Left half of the removable tail body of a small aircraft; 1,500 a year. x is right of the split plane, y forward, z up.

- Right half: glued on at x = 0.
- Coupling: its flange meets the cone at y = -587, 66 × 78. Its collar, 41.7 × 51.7, reaches back to y = -597, centred at z 72.
- Fin: sits on a slope from (y -600, z 107) to (-820, 82), with a tab 10 thick and 13 deep from y -750 to -628. A servo lead rises into it at y -684.
- Tailplane: meets the cone from below at z = 66, behind y = -700. Its two screws, at y -725 and -795, pull on a 3 mm plate, 16 to 28 wide.
- Elevator servo: in the belly, mostly in the right half. Its body reaches x = -5. Its 13 mm arm turns about y -648, z 48.5, with its rod alongside at x = -16. It goes in from below.

A tail-first landing pushes up with 130 N at y = -817. Keep it light.

I mould this in rigid polyurethane foam, in a shut mould that opens sideways. Every seat on the centre line is then half a pocket in the split face, without undercuts.

Behind y = -692 the cone is narrow, and the fin's tab and the tailplane's plate take up its middle, so I leave it solid there. Only the length between there and the coupling is hollow, with 6 mm walls. The hollow stops at least 4 mm under the fin's tab, which keeps a floor below it.

The elevator servo needs an opening in the belly, just where a tail-first landing bends the cone. I leave a block of foam round its pocket, and the arm's well opens downward through it. The block is thin in places, 4 mm over the pocket and 5 mm behind the well, so the load test has to watch it.

The arm's well runs 6 mm further aft than the servo's body, from y = -655 to -661. With only the body's pocket beside it, those 6 mm would lie behind a lip of foam 4.5 mm thick, which would keep the mould from drawing sideways. So I open the well to the split face over its whole length, from the belly up to z = 55. This half then has no foam against the rear of the servo's body; the right half holds it there.

Seats for collar, tab and plate have 0.05 mm a side for glue. Two conical pegs, 6 mm at the root and 5 mm high, line up the halves. How the cone takes the 130 N has to be proved by a load test.

The model, in CadQuery:

```python
"""Tail cone left."""

import math
import cadquery as cq

GLUE = 0.05  # bond line, a side
PLY = 3
HULL = [
    (-850, 7, 59, 78, 2.3, 66),
    (-800, 14, 47, 86, 2.3, 60),
    (-720, 22, 40, 95, 2.4, 58),
    (-650, 28, 36, 103, 2.4, 63),
    (-585, 33, 33, 111, 2.5, 68),
    (-480, 44, 27, 124, 2.5, 74),
    (-400, 55, 23, 137, 2.6, 80),
    (-320, 65, 19, 155, 2.6, 87),
    (-240, 70, 17, 165, 2.6, 91),
    (-120, 72, 16, 168, 2.6, 92),
    (20, 71, 17, 166, 2.6, 92),
    (100, 67, 22, 159, 2.5, 91),
    (165, 59, 30, 149, 2.3, 90),
    (205, 52, 37, 140, 2.1, 89),
    (228, 46, 42, 134, 2, 88),
]
WALL, TAIL_WALL, TAIL_WALL_Y = 8, 6, -480  # thinner toward the tail, for the balance
TAIL_PEGS = ((-770, 78), (-822, 75))
PEG_D, PEG_TIP, PEG_H = 6, 3.5, 5
NUT_FLANGE = (7, 0.8)
TAIL_Y, TAIL_Z = -585, 72
COUPLING_W = 42
COUPLING_H = 52
COUPLING_R = 12
COUPLING_T = 2
COUPLING_PLAY = 0.15
COLLAR_L = 12
TAILPLANE_Z = 56
SADDLE_Y, SADDLE_Z = -700, 66
SEAT_Y, SEAT_W = (-808, -710), (16, 28)
SEAT_SCREWS_Y = (-725, -795)
ELEVATOR_Y = -825
FIN_SEAT = ((-600, 107), (-820, 82))
FIN_TAB_Y, FIN_TAB_T, FIN_TAB_H = (-750, -628), 10, 13
FIN_LEAD_Y = -684
ELEVATOR_HORN_X = -16
ROD_STEP = 7
ELEVATOR_REACH, ELEVATOR_SINK, SERVO_ARM = 177, 7.5, 13
SERVO_X, SERVO_Y, SERVO_T = (-33.5, -7.5), (-7, 22), 13  # 18 g servo, 29 x 13 x 30, from its arm
SERVO_LUG_X, SERVO_LUG = (-14.5, -12.5), 5.5


def pad(x, y, z, at="XY"):
    """A block or pocket between three pairs of faces."""
    return (
        cq.Workplane(at)
        .workplane(offset=z[0])
        .moveTo(sum(x) / 2, sum(y) / 2)
        .rect(x[1] - x[0], y[1] - y[0])
        .extrude(z[1] - z[0])
    )


def prism(plane, corners, span):
    """A polygon drawn on the plane and extruded between two offsets."""
    return cq.Workplane(plane).workplane(offset=span[0]).polyline(corners).close().extrude(span[1] - span[0])


def both(size, middle=0):
    return (middle - size / 2, middle + size / 2)


def oval(y, half, low, high, n, mid, inset=0):
    """A cross-section of the fuselage."""
    points = []
    for k in range(24):
        c, s = -math.cos(k * math.pi / 12), math.sin(k * math.pi / 12)
        r = (abs(c) ** n + abs(s) ** n) ** (-1 / n)
        points.append(cq.Vector((half - inset) * r * c, y, mid + ((high - mid if s > 0 else mid - low) - inset) * r * s))
    return cq.Wire.assembleEdges([cq.Edge.makeSpline(points, periodic=True, parameters=list(range(25)))])


def hull(inset=0, tail_inset=None):
    """The fuselage from nose to tail, or the room at that depth inside it."""
    sections = [
        oval(*row, tail_inset if tail_inset and row[0] <= TAIL_WALL_Y else inset)
        for row in HULL
        if row[1] > inset + 2
    ]
    return cq.Workplane(obj=cq.Solid.makeLoft(sections))


def fin_seat(y):
    (fore, high), (aft, low) = FIN_SEAT
    return low + (high - low) * (y - aft) / (fore - aft)


def fin_tab(grow=0):
    aft, fore = both(FIN_TAB_Y[1] - FIN_TAB_Y[0] + 2 * grow, sum(FIN_TAB_Y) / 2)
    top = 3
    corners = [
        (aft, fin_seat(aft) - FIN_TAB_H - grow),
        (fore, fin_seat(fore) - FIN_TAB_H - grow),
        (fore, fin_seat(fore) + top),
        (aft, fin_seat(aft) + top),
    ]
    return prism("YZ", corners, both(FIN_TAB_T + 2 * grow))


def seat_outline(grow=0):
    (aft, fore), (narrow, wide) = SEAT_Y, SEAT_W
    return [
        (narrow / 2 + grow, aft),
        (wide / 2 + grow, fore),
        (-wide / 2 - grow, fore),
        (-narrow / 2 - grow, aft),
    ]


def collar(grow=0):
    """The collar that holds the coupling in the cone."""
    outline = (
        cq.Sketch()
        .rect(COUPLING_W - 2 * COUPLING_PLAY + 2 * grow, COUPLING_H - 2 * COUPLING_PLAY + 2 * grow)
        .vertices()
        .fillet(COUPLING_R - COUPLING_PLAY + grow)
    )
    return (
        cq.Workplane("XZ", origin=(0, TAIL_Y, TAIL_Z))
        .placeSketch(outline)
        .extrude(COLLAR_L + 4 * grow, taper=1)
    )


# x to the left, y forward, z down
ELEVATOR_SERVO_AT = cq.Plane(
    origin=(ELEVATOR_HORN_X + ROD_STEP / 2, ELEVATOR_Y + ELEVATOR_REACH, TAILPLANE_Z - ELEVATOR_SINK),
    xDir=(-1, 0, 0),
    normal=(0, 0, -1),
)


def tail_cone_half():
    profile = [
        (TAIL_Y - COUPLING_T, 0),
        (TAIL_Y - COUPLING_T, 130),
        (FIN_SEAT[0][0], 130),
        *FIN_SEAT,
        (-860, FIN_SEAT[1][1]),
        (-860, SADDLE_Z),
        (SADDLE_Y, SADDLE_Z),
        (SADDLE_Y, 0),
    ]
    room = (
        hull(WALL, TAIL_WALL)
        .intersect(pad((-5, 60), (SADDLE_Y + WALL, TAIL_Y - COLLAR_L), (0, fin_seat(SADDLE_Y) - FIN_TAB_H - 4)))
        .cut(pad(both(120), (SERVO_Y[0] - 11, SERVO_Y[1] + 30), (-SERVO_T / 2 - 4, 20), ELEVATOR_SERVO_AT))  # bed of the elevator servo
    )
    nuts = (
        cq.Workplane("XY", origin=(0, 0, SADDLE_Z))
        .pushPoints([(0, y) for y in SEAT_SCREWS_Y])
        .circle((NUT_FLANGE[0] + 1) / 2)
        .extrude(6)
    )
    return (
        hull()
        .intersect(prism("YZ", profile, (0, 60)))
        .cut(room)
        .cut(collar(GLUE))
        .cut(fin_tab(GLUE))
        .cut(pad(both(6), both(8, FIN_LEAD_Y), (SADDLE_Z, fin_seat(FIN_LEAD_Y))))
        .cut(prism("XY", seat_outline(GLUE), (SADDLE_Z - 1, SADDLE_Z + PLY)))
        .cut(nuts)
    )


def pegs(places):
    """Locating cones on a half's mating face."""
    cone = cq.Solid.makeCone(PEG_D / 2, PEG_TIP / 2, PEG_H)
    return cq.Workplane("YZ").pushPoints(places).eachpoint(lambda loc: cone.moved(loc), True)


def elevator_servo_pocket():
    """The bed of a servo that lies flat in the belly, across both halves, with a well for its arm."""
    at, z = ELEVATOR_SERVO_AT, (-SERVO_T / 2, 20)
    return (
        pad((SERVO_X[0] - GLUE, SERVO_X[1]), (SERVO_Y[0] - GLUE, SERVO_Y[1] + GLUE), z, at)
        .union(pad((SERVO_LUG_X[0] - 0.5, SERVO_LUG_X[1] + 0.5), (SERVO_Y[0] - SERVO_LUG - 0.5, SERVO_Y[1] + SERVO_LUG + 0.5), z, at))
        .union(pad((SERVO_X[1], 7), (-SERVO_ARM, SERVO_ARM + 3), z, at))
        .union(pad((SERVO_LUG_X[1], SERVO_X[1]), (-SERVO_ARM, SERVO_Y[0]), z, at))  # opens the arm's well to the split face, so that the mould draws sideways
    )


result = tail_cone_half().mirror("YZ").union(pegs(TAIL_PEGS)).cut(elevator_servo_pocket())
```
